Where the body of a patrol robot meets its base, two thin plastic covers stand edge to edge with a 1 mm gap, and this part keeps them flush at the front, and again at the rear. Take the gap's middle and the robot's centreline as datum: the upper cover's inner face is flat near the gap and 134 mm out, with blind 4 mm holes, 2 mm deep, 70 mm to each side and 6 mm above the gap. The flat ends at an arched line, about 3 mm up at the centreline and 18 mm up at the holes; above it the cover flares outward at about 45 degrees, and 20 mm up on the centreline its inner face is about 150 mm out. The lower cover's inner face is 133 mm out. The lower cover must pull straight off outward while the upper one stays on, and no screw may show. A battery stands 125 mm out, and other pieces are bonded to the upper cover from 85 mm to each side. Loads are knocks from feet and luggage. 120 a year.

The lower cover leaves outward, so whatever aligns it must stand behind it and belong to the upper cover. I bond a bar inside the upper cover's edge and let a tongue hang down behind the lower one. A knock on the lower cover then lands on the tongue, and the upper edge cannot spring outward past its neighbour.

The bar is 150 mm long, inside the 170 mm available. Its upper part is 19 mm high, and the tongue overlaps the lower cover by 9.5 mm with 0.5 mm of play, so the cover slides on without forcing. The bar's inner face is 129 mm out, 4 mm clear of the battery, which leaves 3.5 mm of thickness in the tongue and 4.9 mm above it, rising to 21 mm at the top of the middle.

The upper part is filled outward to follow the cover's flare with an even 0.1 mm glue line. A flat face meets the cover over the full 19 mm only at its ends, and over less than 2 mm in the middle, where the cover flares away: about 1,100 mm² of glue, and a knock in the middle can peel it. The filled bar is glued over its full height all along, on more than 150 x 19 = 2,850 mm². The filling adds up to 16 mm at the top of the middle, and takes about 9 cm³ of material.

Two 3.8 mm pegs enter the blind holes and place the bar while the glue sets. The step and pegs come free with laser-sintered PA12, and no tool is needed.

CAD program (CadQuery, mm):

```python
"""End waist bar, where it stands at the robot's front, which is -y; the middle of the gap is at z = 295."""

import math
import cadquery as cq

WALL, SEAM, BOND, FIT = 3, 1, 0.1, 0.5  # formed wall, gap between two covers, glue line on the tool side and on the free side
EGG = [(112, 280), (137, 299), (162, 324), (181, 355), (204, 420), (223, 517), (230, 660), (225, 807), (208, 927), (184, 1040), (167, 1098), (157, 1128)]  # the body's outside, which flares above the waist: radius, height
WAIST_Z = 295
WAIST, WAIST_R, DRAFT = 274, 12, 1.5  # the waist's flanks lean in toward front and rear
WAIST_BLEND = 3  # outside radius where the waist runs into the flare
BASE_WALL = 4
PEG_D, PEG_DEEP = 4, 2  # jig-drilled inside the covers, for the pegs of what is bonded there
BAR_PEG = (70, 301)
FAR = 400  # reaches past any cover
SIDES = (1, -1)


def tan(a):
    return math.tan(math.radians(a))


def peg(side, play):
    """A peg with a 118 degree point that enters the upper cover's inner face in front."""
    along, z = BAR_PEG
    r, depth = (PEG_D - play) / 2, PEG_DEEP - play
    return (
        cq.Workplane("XY", origin=(side * along, WALL - WAIST / 2, z))
        .polyline([(0, -depth), (r, r * tan(31) - depth), (r, 1), (0, 1)])
        .close()
        .revolve(360, (0, 0), (0, 1))
    )


def waist(inset, low, high):
    half = WAIST / 2 - inset
    middle, end = half + 2, half + 2 - half * tan(DRAFT)
    return (
        cq.Workplane("XY", origin=(0, 0, low))
        .polyline([(middle, 0), (end, half), (-end, half), (-middle, 0), (-end, -half), (end, -half)])
        .close()
        .extrude(high - low)
        .edges("|Z")
        .filter(lambda e: abs(e.Center().y) > 1)
        .fillet(WAIST_R - inset)
    )


def beside(edge, gap, steps=10):
    """Points, end tangents and parameters of the curve that runs `gap` to the left of a flat curve."""
    along = [k / steps for k in range(steps + 1)]
    points = [edge.positionAt(t) + cq.Vector(0, 0, 1).cross(edge.tangentAt(t)) * gap for t in along]
    ways = [
        edge.tangentAt(0) * ((points[1] - points[0]).Length * steps),
        edge.tangentAt(1) * ((points[-1] - points[-2]).Length * steps),
    ]
    return points, ways, along


def egg(inset):
    """The egg-shaped body, `inset` under its skin."""
    skin = cq.Edge.makeSpline([cq.Vector(r, z, 0) for r, z in EGG])
    points, ways, along = beside(skin, inset, 18)
    return (
        cq.Workplane("YZ")
        .spline(points, tangents=ways, parameters=along, scale=False)
        .lineTo(0, points[-1].y)
        .lineTo(0, points[0].y)
        .close()
        .revolve(360, (0, 0), (0, 1))
    )


def bowl_form(inset):
    """The foot of the egg on its square waist, as the upper cover follows it."""
    return (
        egg(inset)
        .union(waist(inset, WAIST_Z - 40, 440))
        .edges("not |Z")
        .edges(cq.selectors.BoxSelector((-FAR, -FAR, WAIST_Z - 10), (FAR, FAR, 400)))
        .fillet(WAIST_BLEND + inset)
    )


room = cq.Workplane("XY", origin=(-75, -FAR, 0)).box(150, FAR + 8 - WAIST / 2, FAR, centered=False)
layer = cq.Workplane("XY", origin=(0, 0, WAIST_Z + SEAM)).rect(2 * FAR, 2 * FAR).extrude(20 - SEAM)
tongue = waist(BASE_WALL + FIT, WAIST_Z - 10, WAIST_Z + SEAM)

# the upper part is glued to the flare as well as to the flat
bar = bowl_form(WALL + BOND).intersect(layer).union(tongue).intersect(room)
for side in SIDES:
    bar = bar.union(peg(side, 2 * BOND))

result = bar
```
